Please design the shelf for one battery of a mower; each machine has two, so 400 a year. It fixes to the inner face of an upright steel wall. Take the wall's face, the shelf's top and the battery's middle as datum.

The battery is 181 long, 77 wide and 167 high, weighs 5.9 kg, and stands on a 3 mm foam mat, 0.5 mm off the wall. A strap over it takes an M6 bolt at each end, 112 mm from the middle and 39 mm from the wall. Allow 5 g of shock: 290 N.

A rocking frame moves 101 mm from the wall. Before the battery goes in, a 45 mm boss on that frame passes over the shelf's rear half. It comes as low as 10 mm above the top and as far forward as 50 mm behind the middle. Rain and mud get in.

The shelf hangs from one edge, so the shock bends it along the wall: 290 N × 39 mm = 11 N m. A 3 mm plate 252 mm long sees 11,300 / 378 = 30 MPa. That is low, and 3 mm also welds safely to the wall. S235, laser-cut with one fold, welded in, then powder-coated together with the wall.

The length follows the strap: 112 mm to each bolt and 14 mm beyond. Two 6.6 mm holes take the bolts.

A lip on the free edge keeps the battery from sliding inward. Its inner face is 78 mm from the wall, which leaves the battery 0.5 mm. It rises 28 mm above the shelf, higher than the passing boss allows, so it is only 90 mm long and starts 45 mm behind the middle, about 5 mm clear of the boss. The rest of the shelf is flat.

CAD program (CadQuery, mm):

```python
"""Battery tray. Its lip is short, so that the rocking frame's boss passes on its way in.
The origin is on the shelf's top, under the battery's middle; the wall's face is at y = 39."""

from math import cos, radians, sin
import cadquery as cq

CLEAR = {3: 3.4, 4: 4.5, 5: 5.5, 6: 6.6, 8: 9, 10: 11, 12: 13.5, 14: 16, 16: 17.5, 20: 20.5}
WALL_Y = 305
WALL_T = 4
INSIDE_Y = WALL_Y - WALL_T
BATTERY_AT = (480, 262, 217)
TRAY_T = 3
STRAP_PITCH = 224


def polar(r, angle, centre=(0, 0)):
    return centre[0] + r * cos(radians(angle)), centre[1] + r * sin(radians(angle))


outer, half = INSIDE_Y - BATTERY_AT[1], STRAP_PITCH / 2 + 14

shelf = (
    cq.Workplane("XY")
    .box(2 * half, 2 * outer - TRAY_T, TRAY_T, centered=(True, False, False))
    .translate((0, TRAY_T - outer, -TRAY_T))
)

bend = (TRAY_T - outer, TRAY_T)
inner_r, outer_r = TRAY_T, 2 * TRAY_T
lip = (
    cq.Workplane("YZ")
    .moveTo(*polar(outer_r, 270, bend))
    .threePointArc(polar(outer_r, 225, bend), polar(outer_r, 180, bend))
    .line(0, 25)
    .line(TRAY_T, 0)
    .line(0, -25)
    .threePointArc(polar(inner_r, 225, bend), polar(inner_r, 270, bend))
    .close()
    .extrude(45, both=True)
)

result = (
    shelf.union(lip)
    .copyWorkplane(cq.Workplane("XY"))
    .pushPoints([(-STRAP_PITCH / 2, 0), (STRAP_PITCH / 2, 0)])
    .hole(CLEAR[6], TRAY_T)
)
```
